An elastic band runs down the back of a worn lifting aid and turns forward under this roller to the thigh. The roller's place along its axle is measured from the side face of the bracket's arm.

- The axle is a fixed 8 mm stainless rod.
- The arm's face is at 0, and a guard's ear at 44.
- The band is 38 wide and 3 thick, centred at 20. Beyond the roller it pulls up to 10° outward, away from the arm.
- A sewn lap 4.5 mm thick must pass between the roller and the guard's back, which lies 17 mm from the axle's centre.
- The band pulls with 180 N, so the roller carries 255 N.
- It turns a little more than once each way in a lift, in sand and sweat, and is never greased.
- 1,000 a year, with no mould.

With no grease and sand about, I want a plastic that runs dry on stainless, and acetal does. The pressure is low: 255 N over 8 × 43 mm is 0.74 MPa. The bore is 8.3 mm, loose enough to keep turning with some dirt in it.

The drum is 22 mm across, which leaves 6 mm to the guard for the 4.5 mm lap. A length of 43 mm gives 0.5 mm of play at each end.

The band is drawn outward, so the outer end has a rim, 30 mm across and 2 thick, which clears the guard by 2 mm. The inner end needs none, as the arm's face stands there. With a rim at one end only, the whole roller is turned from rod in one chucking and parted off, and no mould is needed.

The model, in build123d:

```python
"""Band roller. z runs outward along the axle; z = 0 is the outer, rimmed end, 43.5 from the arm's face."""

from build123d import *

ROLLER_ARM_W = 20
AXLE_L = 108
ROLLER_D, ROLLER_RIM, ROLLER_RIM_W, ROLLER_BORE, ROLLER_PLAY = 22, 30, 2, 8.3, 0.5
ROLLER_L = (AXLE_L - ROLLER_ARM_W) / 2 - 2 * ROLLER_PLAY

with BuildPart() as roller:
    Cylinder(ROLLER_D / 2, ROLLER_L, align=(Align.CENTER, Align.CENTER, Align.MAX))
    Cylinder(ROLLER_RIM / 2, ROLLER_RIM_W, align=(Align.CENTER, Align.CENTER, Align.MAX))
    Hole(ROLLER_BORE / 2)

result = roller.part
```
